On top of a welding machine's column stands a swinging arm that carries the operator's console. We need the plate that closes the column and holds the arm.

Below: a square steel tube, 200 mm outside with 10 mm walls and rounded corners of 20 mm. The plate is welded to it.

Above: the arm's round foot, 176 mm across, centred on the column. It has four holes for M8 screws on a 150 mm circle, 90° apart, one toward the middle of each side of the column, and a 44 mm bore through which the console's cables come up from the column. The inside of the tube can't be reached once the plate is on.

The arm and console weigh 55 kg and hang out by up to 1.9 m; take 1 kN m. 20 a year.

With no access from inside, the screws need threads in the plate. I choose 15 mm of S235, which gives M8 nearly two diameters of thread and welds readily to the column.

When the arm tips its foot about the rim, the farthest screw sees about 3.9 kN. That screw is only 15 mm inside the column's wall, so the plate is bent by roughly 58 N m. Over a strip 60 mm wide that is about 26 MPa.

The outline is the column's own, 200 mm square with 20 mm corners, so the weld runs round without a step.

The central hole is 50 mm, wider than the arm's 44 mm bore, so that the plate's edge stays back from the cables.

Laser cutting gives the outline and the cable hole. The four screw holes are drilled in a jig and tapped.

CAD program (FreeCAD, mm):

```python
"""Column cap."""

import math
import FreeCAD as App
import Part
from FreeCAD import Vector


def polar(r, angle):
    return r * math.cos(math.radians(angle)), r * math.sin(math.radians(angle))


def ring(d, count, start=0):
    return [polar(d / 2, start + 360 * k / count) for k in range(count)]


COLUMN = 200
COLUMN_WALL = 10
COLUMN_PLATE_T = 15
ARM_FOOT_HOLES = ring(150, 4)

cap = Part.makeBox(COLUMN, COLUMN, COLUMN_PLATE_T, Vector(-COLUMN / 2, -COLUMN / 2, 0))
corners = [e for e in cap.Edges if e.BoundBox.ZLength > COLUMN_PLATE_T / 2]
cap = cap.makeFillet(2 * COLUMN_WALL, corners)

holes = [Part.makeCylinder(50 / 2, COLUMN_PLATE_T)]
holes += [Part.makeCylinder(8 / 2, COLUMN_PLATE_T, Vector(x, y, 0)) for x, y in ARM_FOOT_HOLES]
cap = cap.cut(holes)

result = cap
Part.show(result)
```
